Top plate of a robot's column: it ties four uprights together and carries the neck. Datum: the neck's axis at the plate's underside.
- Rear uprights: M6 from above, 50 to each side, 67 behind, level tops.
- Front uprights: tops slope down forward at 20 degrees. M6 square to the slope, 50 to each side, 198 ahead, 49.9 lower. The slope meets the level 61 ahead.
- Neck housing: 46 pilot; four M5 screws from below on an 80 circle, at 45 degrees.
- Collar: three M4 threads at 54.8 radius, one straight behind.
- Servo: a case 28.5 x 46.5, centred 67.8 right (seen from the front) and 12 behind, passes down through the plate and slides 2 either way sideways. Its carrier uses M4 threads 67.8 right, 47 behind and 23 ahead.
- Load: 100 N on the head, 237 up.
- Room: 210 wide, 225 ahead, 75 behind, where a bracket on the backs of the rear uprights rises past the plate.
- 25 a year.

The uprights end on two planes 20 degrees apart, so one sheet with one shallow bend reaches all four and needs no wedges. I choose 4.76 mm 5052-H32, which bends safely and is thick enough for M4 threads. Outline and large holes are cut by laser; the M4 holes are drilled and tapped in a jig.

The head's load gives 100 x 0.237 = 24 N m at the neck. Between uprights 265 mm apart, up to 18 N m of it bends the plate. The weakest section crosses the neck's hole beside the servo's opening and has about 94 mm of metal left: roughly 50 MPa, before counting the housing's flange, which stiffens it.

The plate is 180 mm wide. The servo's opening runs out through the right edge and leaves room for the 2 mm of sliding, so the servo drops out with its carrier. The corners outside the uprights are cut off.

The part in OpenSCAD (millimetres):

```openscad
// Shoulder plate. The origin is level with the underside, 17 ahead of the neck's axis; y points to the back.

$fn = 96;
eps = 0.01;

DESK_SLOPE = 20;
PRINT_FIT = 0.3;
NECK_Y = 17;
TAP_D = 4;
CLEAR_5 = 5.5;
CLEAR_6 = 6.6;
PLATE = 4.76;  // stock gauges
THICK = 6.35;
BEND_R = 6;
CASTER_H = 100;
RISER_H = 19.05;
FLOOR_Z = CASTER_H + RISER_H;
FLOOR_TOP = FLOOR_Z + THICK;
POST_H = 128;
DECK_Z = FLOOR_TOP + POST_H;
DECK_TOP = DECK_Z + THICK;

function pair(x, y) = [[x, y], [-x, y]];

function circle_of(d, count, start = 45) =
    [for (k = [0 : count - 1]) d / 2 * [cos(start + 360 * k / count), sin(start + 360 * k / count)]];

UPRIGHT_X = 50;
FRONT_Y = -178;
REAR_Y = 227;
LEAN = 11;
SHOULDER_TOP = 1000;
SHOULDER_W = 180;
SHOULDER_BEND_Y = -44;
SHOULDER_FRONT = -192;
SHOULDER_BACK = 91.5;
SHOULDER_Z = SHOULDER_TOP - PLATE;
NECK_PCD = 80;
NECK_PILOT_D = 46;
NECK_FLANGE_D = 95;
LEG_D = 14;
COLLAR_LEGS = circle_of(NECK_FLANGE_D + LEG_D + 2 * PRINT_FIT, 3, 90);
SERVO_X = 67.8;
SERVO_CASE = [28.5, 46.5, 34];
SERVO_MIDDLE = 12;
BELT_TAKE_UP = 2;
SERVO_SLOTS = [for (y = [-35, 35]) [0, SERVO_MIDDLE + y]];

// The middle of the rear uprights at that height.
function rear_y(z) = REAR_Y - (z - DECK_TOP) * tan(LEAN);

FRONT_SCREW_Y = FRONT_Y - 3;

NECK_SCREWS = [for (p = circle_of(NECK_PCD, 4)) [0, NECK_Y] + p];
TENSION_SCREWS = [for (p = SERVO_SLOTS) [SERVO_X, NECK_Y] + p];
COLLAR_SCREWS = [for (p = COLLAR_LEGS) [0, NECK_Y] + p];

edge = SHOULDER_W / 2;
front = (SHOULDER_FRONT - SHOULDER_BEND_Y) / cos(DESK_SLOPE);  // along the slope, from the bend

// Points of the bend, from angle a to angle b.
function bend(r, a, b, steps = 8) =
    [for (k = [0 : steps])
        let (angle = a + (b - a) * k / steps)
        [SHOULDER_BEND_Y + BEND_R * tan(DESK_SLOPE / 2), -BEND_R] + r * [cos(angle), sin(angle)]];

// The section of the bent sheet, to extrude along x.
module fold_section() {
    low = [SHOULDER_FRONT, (SHOULDER_FRONT - SHOULDER_BEND_Y) * tan(DESK_SLOPE)];
    polygon(concat(
        [low],
        bend(BEND_R, 90 + DESK_SLOPE, 90),
        [[SHOULDER_BACK, 0], [SHOULDER_BACK, PLATE]],
        bend(BEND_R + PLATE, 90, 90 + DESK_SLOPE),
        [low + PLATE * [-sin(DESK_SLOPE), cos(DESK_SLOPE)]]
    ));
}

// Places its children on the underside of the shoulder plate's sloping half.
module on_slope() {
    translate([0, SHOULDER_BEND_Y, 0]) rotate([DESK_SLOPE, 0, 0]) children();
}

module cut() {
    translate([0, 0, -eps]) linear_extrude(PLATE + 2 * eps) children();
}

module holes(points, d) {
    for (p = points)
        translate([p[0], p[1], -1]) cylinder(d = d, h = PLATE + 2);
}

// Takes off both corners outside the line from a, on the side, to b, on the end.
module cut_corners(a, b) {
    p = 2 * a - b;
    q = 2 * b - a;
    for (side = [0, 1])
        mirror([side, 0, 0]) cut() polygon([p, q, [p[0], q[1]]]);
}

difference() {
    rotate([90, 0, 90]) linear_extrude(SHOULDER_W, center = true) fold_section();

    holes([[0, NECK_Y]], NECK_PILOT_D + 0.2);
    holes(NECK_SCREWS, CLEAR_5);
    holes(pair(UPRIGHT_X, rear_y(SHOULDER_Z)), CLEAR_6);

    cut_corners([edge, 65], [UPRIGHT_X + 15, SHOULDER_BACK]);

    // the servo drops out through this notch
    translate([SERVO_X - SERVO_CASE[0] / 2 - BELT_TAKE_UP - 1, NECK_Y + SERVO_MIDDLE - (SERVO_CASE[1] + 4) / 2, 0])
        cut() offset(r = 2) offset(delta = -2) square([60, SERVO_CASE[1] + 4]);

    on_slope() {
        cut_corners([edge, front + 40], [UPRIGHT_X + 15, front]);
        holes(pair(UPRIGHT_X, (FRONT_SCREW_Y - SHOULDER_BEND_Y) / cos(DESK_SLOPE)), CLEAR_6);
    }

    holes(concat(TENSION_SCREWS, COLLAR_SCREWS), TAP_D);
}
```
